Wanted: the gear that raises an osmometer's head. It sits on a one-way roller clutch, so the motor can lift the head but never push it down.

- Clutch: drawn cup, 10 mm outside, 15 mm long, on a 6 mm shaft. It needs a stiff, round seat over its length.
- Rack: module 0.5, 20° pressure angle, cut into a round stainless column of 12.6 mm. Its pitch line is 5.8 mm from the column's axis, and the shaft's axis is 13.8 mm from it.
- Along the shaft, the column's axis is 12 mm from the motor's face. The part has the space from 2 to 17.5 mm from that face, in an 18 mm bore.
- Rated torque 300 N mm at 25 rpm. The head must travel 102 mm in at most 6 s.
- About 100 lifts a day, at 15 to 30 °C. We build 800 instruments a year with one each.

The distances leave 13.8 - 5.8 = 8 mm for the pitch radius, which is 32 teeth of module 0.5. At 25 rpm that moves the head at 21 mm/s, so 102 mm takes 4.9 s. The tips reach 17 mm across and clear the bore by 0.5 mm all round.

I make it of brass, which turns and hobs cleanly and runs well on a stainless rack. The bore is reamed to 9.97 mm for a light press on the clutch, and the teeth are hobbed on that bore so that they run true with it.

The clutch is 15 mm long, but the rack's teeth are at most about 7 mm wide on the round column. So the toothed part is 10 mm, which covers them with over 1 mm to spare at each side. A plain 14 mm hub adds the other 5 mm of seat. The hub is smaller than the 14.75 mm root circle, so the hob runs out freely.

At the pitch line the rack is 4.9 mm wide. A tooth sees about 37.5 / (4.9 x 0.5 x 0.36) = 43 MPa, which is low for this brass.

The part in FreeCAD (millimetres):

```python
"""Pinion. Z is the shaft's axis; the hub faces the motor, and its end at z = 0 lies 2.3 mm from the motor's face."""

import FreeCAD as App
import Part
from FreeCAD import Vector
from math import acos, asin, cos, pi, radians, sin, tan

MODULE, PRESSURE = 0.5, 20  # of pinion and rack
TEETH = 32
BACKLASH = 0.1
PINION_W = 10
HUB_D = 14
HUB_L = 5
CLUTCH_D = 10
CLUTCH_PRESS = 0.03


def gear(teeth, zs, backlash=0.05):
    pitch = MODULE * teeth / 2
    base, root, tip = pitch * cos(radians(PRESSURE)), pitch - 1.25 * MODULE, pitch + MODULE
    involute = lambda r: tan(acos(base / r)) - acos(base / r)
    half = lambda r: (pi * MODULE / 2 - backlash) / 2 / pitch + involute(pitch) - involute(r)
    polar = lambda r, a: Vector(r * cos(a), r * sin(a), zs[0])

    # below the base circle the tooth's sides run parallel down to the root
    foot = asin(base * sin(half(base)) / root)
    flank = [(root, foot)] + [(r, half(r)) for r in (base, pitch, tip)]
    step = 2 * pi / teeth
    edges = []
    for i in range(teeth):
        turn = i * step
        right = [polar(r, turn - a) for r, a in flank]
        left = [polar(r, turn + a) for r, a in flank]
        edges += [
            Part.LineSegment(right[0], right[1]).toShape(),
            Part.Arc(right[1], right[2], right[3]).toShape(),
            Part.LineSegment(right[3], left[3]).toShape(),
            Part.Arc(left[3], left[2], left[1]).toShape(),
            Part.LineSegment(left[1], left[0]).toShape(),
            Part.Arc(left[0], polar(root, turn + step / 2), polar(root, turn + step - foot)).toShape(),
        ]
    wheel = Part.Face(Part.Wire(edges))
    return wheel.extrude(Vector(0, 0, zs[1] - zs[0]))


hub = Part.makeCylinder(HUB_D / 2, HUB_L)
pinion = hub.fuse(gear(TEETH, (HUB_L, HUB_L + PINION_W), BACKLASH))
bore = Part.makeCylinder((CLUTCH_D - CLUTCH_PRESS) / 2, HUB_L + PINION_W)

result = pinion.cut(bore).removeSplitter()
Part.show(result)
```
